Design the piston of a double-acting air cylinder, up to 8 bar, 6 mm stroke. Take heights from the cylinder's floor, on which the piston lands. The bore is 45 mm up to 11.0, then widens to 45.8; the seal must stay in the narrow part. Air enters through 1.8 mm holes in the wall at heights 1.2 and 12.9. The upper cover's face is at 14.5, with a central boss of 18 mm reaching down to 12.0, which is the upper stop. An 11.94 mm rod passes through the boss. At the upper stop its end face is at 10.5; it has an M5 thread, and pulls with up to 1,183 N. Switches outside the wall need a magnet: two half rings, 44 mm outside, 38 inside, 1.5 thick. We build 1,500 cylinders a year.

Free-cutting 303 stainless turns cleanly and does not shunt the magnet's field. It is heavier than aluminium, but the middle is thin: 1.6 mm lies between the screw's countersink and the outer edge of the centre seal's recess, and only 0.25 mm at the screw's hole.

The piston is 44.7 mm across and 8.1 high. A 30 mm pad, 1 mm high, lands on the floor and keeps the rim up, so air from the lower hole gets underneath.

The seal's groove sits low, 2.2 mm from the underside. At the upper stop it ends at 10.85, still in the 45 mm bore. The magnet's groove is above it, and the cylinder wall keeps the half rings in.

A 19 mm well, 2.1 deep, takes the boss and saves as much in height. In its floor a 12 mm seat centres the rod. One countersunk M5 screw from below holds it, and a small ring seal in the seat stops air leaking past the screw.

The model, in CadQuery:

```python
"""Piston. Heights count from its underside, which is the cylinder's floor when it has landed; at the upper stop add 6."""

import cadquery as cq

LEAD_IN = 0.3  # chamfer at the mouth of a seat
STROKE = 6  # of the piston
BARREL_H = 21
BORE_D, FLOOR_T = 45, 2.5  # fine bored, and honed to Ra 0.2 after anodising
PISTON_GROOVE = (41.6, 2.65)
CENTRE_GROOVE = (9.4, 1.2)
ROD_BORE_D = 12
SPIGOT_H = 4
BOSS_D, BOSS_H = 18, 2.5  # the rod's bearing under its seal, and the piston's upper stop
PISTON_D, PISTON_EDGE, HEADROOM = 44.7, 0.4, 0.4
PISTON_Z = FLOOR_T + STROKE  # its underside at the upper stop, from the cylinder's underside, FLOOR_T below the floor
PISTON_H = BARREL_H - SPIGOT_H - HEADROOM - PISTON_Z
PAD_D, PAD_H = 30, 1  # landing pad; the air gets in round it
WELL_D, WELL_DEPTH = BOSS_D + 1, BOSS_H - HEADROOM  # room for the boss
PISTON_GROOVE_Z = 2.2
MAGNET_BORE = 38
MAGNET_T = 1.5
MAGNET_GROOVE, MAGNET_GROOVE_Z = (MAGNET_BORE - 0.2, MAGNET_T + 0.1), 5.7
ROD_SEAT_DEPTH = 1.5
PISTON_CLEAR = 5.5
PISTON_SINK_D = 11.6


def seat(d, depth, z, lead=LEAD_IN):
    """A flat-bottomed hole with a lead-in of that depth, its mouth at that height."""
    return (
        cq.Workplane("XZ", origin=(0, 0, z))
        .polyline([(0, -depth), (d / 2, -depth), (d / 2, -lead), (d / 2 + lead, 0), (0, 0)])
        .close()
        .revolve(360, (0, 0), (0, 1))
    )


piston = (
    cq.Workplane("XY", origin=(0, 0, PAD_H))
    .circle(PISTON_D / 2)
    .extrude(PISTON_H - PAD_H)
    .edges("%CIRCLE")
    .chamfer(PISTON_EDGE)
    .union(cq.Workplane("XY").circle(PAD_D / 2).extrude(PAD_H))
)

# Grooves for the seal and the magnet
for z, (d, width) in ((PISTON_GROOVE_Z, PISTON_GROOVE), (MAGNET_GROOVE_Z, MAGNET_GROOVE)):
    piston = piston.cut(cq.Workplane("XY", origin=(0, 0, z)).circle(BORE_D / 2).circle(d / 2).extrude(width))

# The well, the rod's seat with its seal, and the screw's countersink
well_z = PISTON_H - WELL_DEPTH
piston = (
    piston.cut(seat(WELL_D, WELL_DEPTH, PISTON_H))
    .cut(seat(ROD_BORE_D, ROD_SEAT_DEPTH, well_z))
    .cut(
        cq.Workplane("XY", origin=(0, 0, well_z))
        .circle(CENTRE_GROOVE[0] / 2)
        .extrude(-(ROD_SEAT_DEPTH + CENTRE_GROOVE[1]))
    )
    .faces("<Z")
    .workplane(origin=(0, 0, 0))
    .cskHole(PISTON_CLEAR, PISTON_SINK_D, 90)
)

result = piston
```
